Please design the latch for an electrical box's door. The door must shut by a push alone, open by one finger, and take a padlock with a 6 mm shackle.

All positions are from the latch's pivot, a 5.85 mm pin inside the box. The door's front face is 94.8 mm forward; its sheet is 1.2 mm thick. The latch comes out through a slot in the door, 6 mm wide and 30 high, whose lower edge lies 2.5 mm below the pivot. A second 5.85 mm pin, 57 mm straight forward of the pivot, is there to limit the travel. A leaf spring behind the latch pushes forward at a point 15 mm above the pivot and 11 mm behind it.

Someone tugging at the shut door loads the latch with about 104 N. It is handled daily in a dry factory; we build 6,000 boxes a year.

The latch is a flat lever of 3 mm S355, thin enough to pass the 6 mm slot with room at both sides. Its hook drops 3 mm below the slot's lower edge, 1 mm in front of the door.

The nose below the hook slopes at about 36°. The slot's edge rides up it as the door shuts, and the leaf spring on the heel snaps the hook down. The nose stands 11.5 mm proud, enough for a finger to lift.

A curved window round the second pin allows 4° of travel. That raises the hook by 95.8 x sin 4° = 6.7 mm, clear of the edge, with the neck still 0.3 mm below the slot's top.

A pull on the door acts up to 5.5 mm below the pivot and so tends to lift the hook. The slope is only 5.5 / 95.8 = 0.06, less than the friction between steel faces, so the hook stays down.

A 6.5 mm hole in front of the door takes the shackle. Blanking gives the outline, and blackening finishes it.

CAD program (CadQuery, mm):

```python
"""Latch."""

from math import atan2, cos, degrees, hypot, radians, sin
import cadquery as cq

DEPTH = 118
T = 1.2
BACK = DEPTH - T
LATCH_SLOT, LATCH_SLOT_AT = (6, 30), (104.5, 194.5)
AXIS_Y, AXIS_Z = BACK - 49, 351
PLATE_T = 3
PIN = 6
PLAY = 0.15
LATCH_PIVOT, LATCH_STOP, LATCH_LIFT = (-27, -169), 57, 4
HEEL, HEEL_D = (-8, 15), 6  # where a leaf spring bears, from a lever's pivot


def link(a, b, width):
    dx, dy = b[0] - a[0], b[1] - a[1]
    return (
        cq.Workplane("XY")
        .center((a[0] + b[0]) / 2, (a[1] + b[1]) / 2)
        .slot2D(hypot(dx, dy) + width, width, degrees(atan2(dy, dx)))
        .extrude(PLATE_T)
    )


def polar(r, angle):
    return r * cos(radians(angle)), r * sin(radians(angle))


def arc_slot(r, start, swing, width):
    inner, outer = r - width / 2, r + width / 2
    middle, end = start + swing / 2, start + swing
    return (
        cq.Workplane("XY")
        .moveTo(*polar(inner, start))
        .threePointArc(polar(inner, middle), polar(inner, end))
        .tangentArcPoint(polar(outer, end), relative=False)
        .threePointArc(polar(outer, middle), polar(outer, start))
        .tangentArcPoint(polar(inner, start), relative=False)
        .close()
        .extrude(PLATE_T)
    )


def window(r, start, swing):
    """Curved slot in which a pin swings through the angle from end to end."""
    end = degrees(PLAY / 2 / r)
    return arc_slot(r, start + end, swing - 2 * end, PIN)


face, sill = AXIS_Y - LATCH_PIVOT[0], LATCH_SLOT_AT[1] - LATCH_SLOT[1] / 2 - AXIS_Z - LATCH_PIVOT[1]  # the door's face, the slot's lower edge

# lever with its round hub about the pivot
latch = (
    cq.Workplane("XY")
    .polyline([(0, -10), (68, -10), (86, sill + 0.5), (face + 1, sill + 0.5), (face + 1, sill - 3), (face + 4, sill - 3),
               (face + 11.5, sill + 2.5), (face + 11.5, sill + 18), (face + 6, sill + 23), (84, sill + 23), (60, 10), (8, 10), HEEL, (-6, 8)])
    .threePointArc((-10, 0), (0, -10))
    .close()
    .extrude(PLATE_T)
    .edges("|Z")
    .filter(lambda e: e.Center().x > face + 5 or 10 < e.Center().x < face - 1)
    .fillet(5)
    .union(link((0, 0), HEEL, HEEL_D))
)

# the hook's corners, then those where the heel meets the hub and the lever
corners = [(face + 1, sill + 0.5), (face + 1, sill - 3), (face + 4, sill - 3),
           (8, 10), (-3.920, 13.725), (-7.136, 7.005)]
latch = (
    latch.edges("|Z")
    .filter(lambda e: any(hypot(e.Center().x - x, e.Center().y - y) < 0.1 for x, y in corners))
    .fillet(0.8)
)

latch = (
    latch
    .cut(cq.Workplane("XY").circle(PIN / 2).extrude(PLATE_T))
    .cut(window(LATCH_STOP, -LATCH_LIFT, LATCH_LIFT))
    .cut(cq.Workplane("XY").center(face + 4.8, sill + 11.5).circle(6.5 / 2).extrude(PLATE_T))  # for a padlock
)

result = latch
```
